Under a cart's shelf hangs a sludge bin that pulls out to the front. Design the runner that carries one side of it; one design must serve left and right. Datum: cart centre, at the underside of the shelf's rails, y to the back.

- The rails cross at front and back, y = ±183 to ±198, and carry the runner by its top.
- The bin's rim has its outer edge at x = 130 and stands on its lower edge, 24.8 mm below the datum. The bin's wall is at x = 117.3 there.
- A fin on the rim, x = 122 to 124, ends in a tooth 4 mm long. Bin closed, the tooth is at y = 169 to 173, with its top 3.2 mm below the datum. In front of it the fin is 3 mm lower.
- Once the bin overhangs, hold its back down, and stop it after about 260 mm. Held level, it must come right out.
- Brimming bin: 110 N.
- Wet, mildly alkaline.
- 8,000 a year.

The runner is a channel open towards the bin, 396 mm long and 26 mm high. Its lower lip carries the rim, and its upper flange is welded to the rails and holds the fin down.

The web stands at x = 131, which gives the rim 1 mm of side play. The lip reaches in to x = 120, so it clears the bin's wall by 2.7 mm. The rim's edge rests close to the web, where it hardly bends the lip.

Notches 20 mm long in the upper flange, centred 80 mm either side of the middle, make the stop. As the bin overhangs, its back tips up and the tooth rises into the front notch. It meets the notch's end after 259 mm. Held level, the tooth passes 2 mm under the flange and the bin comes out. Only the front notch works; the rear one lets the same piece fit either side.

It is 1.21 mm DC01, blanked from coil and bent, as 8,000 a year repay the die. It is powder coated with the shelf.

CAD program (OpenSCAD, mm):

```openscad
// Runner. The lower lip carries the bin; the upper flange holds its fins down. Notched in both halves, it fits either side.
// Drawn as the right-hand one: x = 0 is the web's inner face, 131 mm from the cart's centre; y and z start at the brief's datum.

$fn = 96;

GA18 = 1.21;
TUBE = 22.225;
LEG_Y = 187;
OUTER_Y = LEG_Y + TUBE / 2;
RAIL_FLANGE = 15;
RUNNER_H = 26;
RUNNER_LIP = 11;
CATCH_Y = 80;
CATCH_L = 20;
SIDES = [-1, 1];
eps = 0.01;

// Rectangle through the centres of both bends, run out past the flange.
module bend_core() {
    translate([-2 * RAIL_FLANGE, 2 * GA18 - RUNNER_H])
        square([2 * RAIL_FLANGE - GA18, RUNNER_H - 4 * GA18]);
}

// Section of folded sheet; the inside radius is one thickness.
module section() {
    difference() {
        offset(r = 2 * GA18) bend_core();
        offset(r = GA18) bend_core();
        // End of the upper flange
        translate([-3 * RAIL_FLANGE, -RUNNER_H - eps])
            square([2 * RAIL_FLANGE, RUNNER_H + 2 * eps]);
        // End of the lower lip
        translate([-3 * RAIL_FLANGE, -RUNNER_H - eps])
            square([3 * RAIL_FLANGE - RUNNER_LIP, RUNNER_H / 2]);
    }
}

module runner() {
    difference() {
        rotate([90, 0, 0])
            linear_extrude(height = 2 * OUTER_Y, center = true)
                section();
        for (s = SIDES)
            translate([-RAIL_FLANGE, s * CATCH_Y, -GA18 / 2])
                cube([2 * RUNNER_LIP, CATCH_L, GA18 + 2 * eps], center = true);
    }
}

runner();
```
